A chain drive is tensioned by pushing its motor back along slots in a 12 mm steel top plate. This part holds the M10 screw that does the pushing and takes its reaction. The screw's axis runs along the centre line, 14 mm above the plate.

The screw bears on a post on the motor's plate, whose front face is 58 mm ahead of the motor's axis when the chain is new. From there the post moves 3 mm forward and 20 mm back. The top plate has a window round the motor that ends 63 mm ahead of the same axis, so the part must stand beyond it. The chain runs past about 50 mm to each side. Chain pull can put 5.9 kN on the screw. A thin M10 nut locks it. Sheltered outdoor use, 80 a year.

With the screw only 14 mm above the plate, a plain upright block welded at its foot is all this needs. It is 30 mm wide, 28 mm high and 12 mm thick, laser cut from S235 and tapped M10.

The 5.9 kN reaction makes 83 N m at the foot. Over 30 × 12 mm that is about 115 MPa, half the steel's yield. The thickness also gives the thread 12 mm, more than one screw diameter.

The hole is at mid-height, with 14 mm to the plate below. The lock nut is about 9 mm from centre to corner, so it turns freely. The 30 mm width leaves the chain ample room on both sides. The two top corners are rounded to 6 mm; the lower ones stay square for the weld.

The part in CadQuery (millimetres):

```python
"""Jack lug."""

import cadquery as cq

JACK_W = 30
JACK_T = 12
JACK_UP = 14


def jack_plate(below):
    """It stands on its lower edge; the jack screw's axis is at the origin."""
    return (
        cq.Workplane("XY")
        .moveTo(0, (JACK_UP - below) / 2)
        .rect(JACK_W, JACK_UP + below)
        .extrude(JACK_T)
        .edges("|Z and >Y")
        .fillet(6)
    )


plate = jack_plate(JACK_UP).cut(cq.Workplane("XY").circle(10 / 2).extrude(JACK_T))  # M10

result = plate
```
